A ball-shaped home robot of 48 mm radius looks out through a domed cover glass, and this ring holds the glass in the robot's black front shell. All heights are from the ball's centre along the camera's axis. The shell has a conical seat, 17 mm across at the ball's surface and narrowing inward by 12° a side, down to a step at 46.3; below that is a 15.3 mm bore. The glass is 12 mm across and 1 mm thick at its edge, which rests at 46.0, and its dome tops out at 47.7. Behind it, a camera barrel 9 mm across reaches 45.7, and a foam ring, 15.2 mm outside, 9.6 inside and 2 thick, must be pressed back against the camera's shoulder at 42.6. The camera sees 137° across, and the ring must stay out of its picture. The robot gets rolled onto its face on hard floors. We need 200,000 a year.

The ring has to centre the glass, set its depth and take the scuffs. I mould it in ABS, parted at its widest edge, with the gate on the hidden back.

Outside, a cone fits the shell's seat and a shoulder stops on the step at 46.3, so depth doesn't depend on the taper. A spigot continues to 43.9 and gives the foam a flat face; that leaves 1.3 mm between it and the camera's shoulder. All bonded faces have 0.05 mm a side for glue.

Inside, a ledge with a 10.6 mm opening carries the glass on 0.7 mm all round and still clears the 9 mm barrel by 0.8 a side. In front, the rim rises to 47.8, about 0.1 mm beyond the glass, so on a flat floor the plastic touches first. That margin is really 0.09, so the drawing must limit both heights: 1.79 ± 0.05 from ledge to rim, and 1.7 +0/−0.1 for the glass, with the glue round its edge and none under it. At worst 0.04 is left. The mouth flares outward to that rim, whose crest is 15 mm across, to stay out of the picture. A 137° view is sure to clear it if the lens's entrance pupil lies no more than 0.8 mm behind the barrel's front; the camera's data must show that before the mould is cut.

The part in OpenSCAD (millimetres):

```openscad
// Bezel. Its shoulder stops on a step in the shell.

$fn = 96;

BALL_R = 48;
BEZEL_D = 17;
SEAT_TAPER = 12;
BEZEL_STEP = 46.3;
BEZEL_PILOT = 15.3;
GLASS_D = 12;
GLASS_T = 1;
GLASS_Z = 46;
BEZEL_BACK = 43.9;
BEZEL_BORE = 10.6;
BOND = 0.05;
LEAD_IN = 0.3;

function slope(length, angle) = length * tan(angle);

// The radius at height z of the shell's conical seat, which has that diameter at the ball's face.
function seat_radius(diameter, z) =
    diameter / 2 - slope(sqrt(pow(BALL_R, 2) - pow(diameter, 2) / 4) - z, SEAT_TAPER);

// A solid of revolution about Z through points [radius, z].
module turned(points) {
    rotate_extrude()
        polygon(points);
}

edge = sqrt(pow(BALL_R, 2) - pow(BEZEL_D, 2) / 4);
mouth = GLASS_D / 2 + BOND;
spigot = BEZEL_PILOT / 2 - BOND;

module bezel() {
    turned([
        [spigot - LEAD_IN, BEZEL_BACK],
        [spigot - 0.05, BEZEL_BACK + LEAD_IN],
        [spigot, BEZEL_STEP],
        [seat_radius(BEZEL_D, BEZEL_STEP) - BOND, BEZEL_STEP],
        [BEZEL_D / 2 - BOND, edge],
        [8.2, edge + 0.45],
        [7.5, edge + 0.55],
        [mouth + 0.3, GLASS_Z + GLASS_T],
        [mouth, GLASS_Z + GLASS_T],
        [mouth, GLASS_Z],
        [BEZEL_BORE / 2, GLASS_Z],
        [BEZEL_BORE / 2, GLASS_Z - 1],
        [5.9, GLASS_Z - 1],
        [6, BEZEL_BACK]
    ]);
}

bezel();
```
